Three of these carry a 350 g motorised toy: two are driven by a steel axle of 3.668 to 3.700 mm, knurled where the inner end of the hub comes to rest, and one turns with a plain axle of the same size in a fork. Each wears a rubber tyre 15.2 mm wide with a relaxed bore of 29.3 mm; measured from the tyre's mid-plane, a driven wheel stops on a spacer of 10 mm diameter, 9.7 mm inboard, while the front one must stand central in a 36.5 mm gap, using only the same spacers, which are 8 mm long. A child pushes the wheels on and pulls them off by hand, one wheel may see the full 50 mN m of a stalled drive or 50 N of downward load, and 150,000 are needed a year.

One wheel for three places saves a mould, so its hub has to suit both the axle stop and the fork. Three 8 mm spacers leave 36.5 − 24 = 12.5 mm, so the hub is 12 mm long. It reaches 9.7 mm to one side and 2.3 mm to the other. With one spacer on the long side and two on the short one, the wheel stands within about 0.6 mm of the middle.

ABS is stiff enough to carry load and springy enough to grip. A 1.2 mm slit, 4.2 mm deep, splits the hub's inner end into two fingers with a 2 mm land of 3.6 mm bore. Held to ±0.035 mm, the land is at least 0.033 mm tight. The push is estimated at 30 N, and the knurl adds grip for the stalled drive; both are to be tested.

The 29.8 mm rim stretches the tyre, and a ring 0.35 mm high bites into it. Six spokes, grooved on both faces, keep the sections thin for moulding.

The model, in build123d:

```python
"""Wheel."""

import math
from build123d import *

SHAFT_D = 3.7
PUSH_FIT, LAND_L, GUIDE_L, GUIDE_PLAY = 0.1, 2, 4.5, 0.05  # what the builder pushes on grips on a short land
CRUSH_RIBS, CRUSH_W = 3, 0.9  # for a land that is cut down to ribs; the wheel's land is plain
DRAFT = 1
RIB_DRAFT = 0.6
WHEEL_R = 18.3
WHEEL_W = 16
RIM_R = 14.9
RIM_WALL = 1.6
RING_H, RING_W = 0.35, 1.2  # a ring on the rim bites into the tyre
HUB_D, HUB_IN, HUB_OUT = 7, 9.7, 2.3
SLIT_W, SLIT_L = 1.2, 4.2  # the hub's inner end is two spring fingers, which a hand pushes on with some 30 N
SPOKES, SPOKE_W, SPOKE_GROOVE, SPOKE_WEB, SPOKE_Z, DISH_R = 6, 3.4, 1.2, 1.4, -3, 9.5


def sin(degrees):
    return math.sin(math.radians(degrees))


def cos(degrees):
    return math.cos(math.radians(degrees))


def onward(point, angle, ahead, aside=0):
    return point[0] + ahead * cos(angle) - aside * sin(angle), point[1] + ahead * sin(angle) + aside * cos(angle)


def lean(height, angle=RIB_DRAFT):
    return abs(height) * math.tan(math.radians(angle))


def push_bore(mouth, end, ribbed=False, blind=False, lead=0.3):
    """A bore with a drafted mouth, a straight seat that guides the rod, and a short land at its other end that grips it. The wheel's axle comes in at the land."""
    way, guide, land = math.copysign(1, end - mouth), (SHAFT_D + GUIDE_PLAY) / 2, (SHAFT_D - PUSH_FIT) / 2
    last, start, seat = end - way * lead, end - way * (lead + LAND_L), end - way * (lead + LAND_L + GUIDE_L)
    wide = guide + lean(seat - mouth)
    with BuildPart() as part:
        with BuildSketch(Plane.XZ):
            entry = (0, mouth), (wide + lead, mouth), (wide, mouth + way * lead), (guide, seat), (guide, start - way * lead)
            Polygon(*entry, (land, start), (land, last), (land - lead if blind else land + lead, end), (0, end), align=None)
        revolve(axis=Axis.Z)
        if ribbed:
            with BuildSketch(Plane.XY.offset(seat)):
                Circle(guide)
                with PolarLocations(guide, CRUSH_RIBS):
                    Rectangle(2 * lead, CRUSH_W, mode=Mode.SUBTRACT)
            extrude(amount=(last if blind else end) - seat)
    return part.part


def rib(size, root, tip, at):
    """A drafted rib from height root to height tip, where it has the size."""
    with BuildPart() as part:
        with BuildSketch(Plane.XY.offset(tip)):
            with Locations(at):
                Rectangle(*size)
        extrude(amount=root - tip, taper=-RIB_DRAFT)
    return part.part


half, inner, hub = WHEEL_W / 2, RIM_R - RIM_WALL, HUB_D / 2
with BuildSketch() as window:
    Circle(inner)
    apex = (SPOKE_W / 2 / sin(180 / SPOKES), 0)
    Polygon(apex, onward(apex, -180 / SPOKES, WHEEL_R), onward(apex, 180 / SPOKES, WHEEL_R), align=None, mode=Mode.INTERSECT)
    fillet(window.vertices(), 1.1)
with BuildPart() as part:
    with BuildSketch(Plane.XZ) as section:
        with BuildLine():
            dish = (hub, SPOKE_Z + SPOKE_WEB), (inner - 0.4, half)
            Polyline(dish[0], (hub - 0.1, HUB_OUT), (0, HUB_OUT), (0, -HUB_IN), (hub - 0.1, -HUB_IN), (hub, 2.5 - half), (inner - 0.4, 1.5 - half), (inner - 0.2, -half))
            ring = (RIM_R, SPOKE_Z - RING_W), (RIM_R + RING_H, SPOKE_Z), (RIM_R + RING_H - lean(RING_W, DRAFT), SPOKE_Z + RING_W), (RIM_R, SPOKE_Z + 2 * RING_W)
            Polyline((inner - 0.2, -half), (RIM_R - lean(half + SPOKE_Z, DRAFT), -half), *ring, (RIM_R - lean(half - SPOKE_Z, DRAFT), half), dish[1])
            RadiusArc(dish[1], dish[0], DISH_R)  # the deep side
        make_face()
        fillet(section.vertices().filter_by(lambda v: v.X > inner and abs(v.Y) > half - 0.1), 0.5)
    revolve(axis=Axis.Z)
    for way in (1, -1):
        with BuildSketch(Plane.XY.offset(SPOKE_Z)):
            with PolarLocations(0, SPOKES, 180 / SPOKES):
                add(window.sketch)
        extrude(amount=way * (half + 0.5) - SPOKE_Z, taper=-DRAFT, mode=Mode.SUBTRACT)
        with BuildSketch(Plane.XY.offset(SPOKE_Z + way * SPOKE_WEB / 2)):  # a groove on each side makes twin spokes
            with PolarLocations((hub + inner) / 2, SPOKES):
                SlotOverall(inner - hub - 2.4, SPOKE_GROOVE)
        extrude(amount=way * half, taper=-DRAFT, mode=Mode.SUBTRACT)
    add(push_bore(HUB_OUT, -HUB_IN), mode=Mode.SUBTRACT)
    add(rib((SLIT_W, HUB_D + 1), -HUB_IN, SLIT_L - HUB_IN, (0, 0)), mode=Mode.SUBTRACT)

result = part.part
```
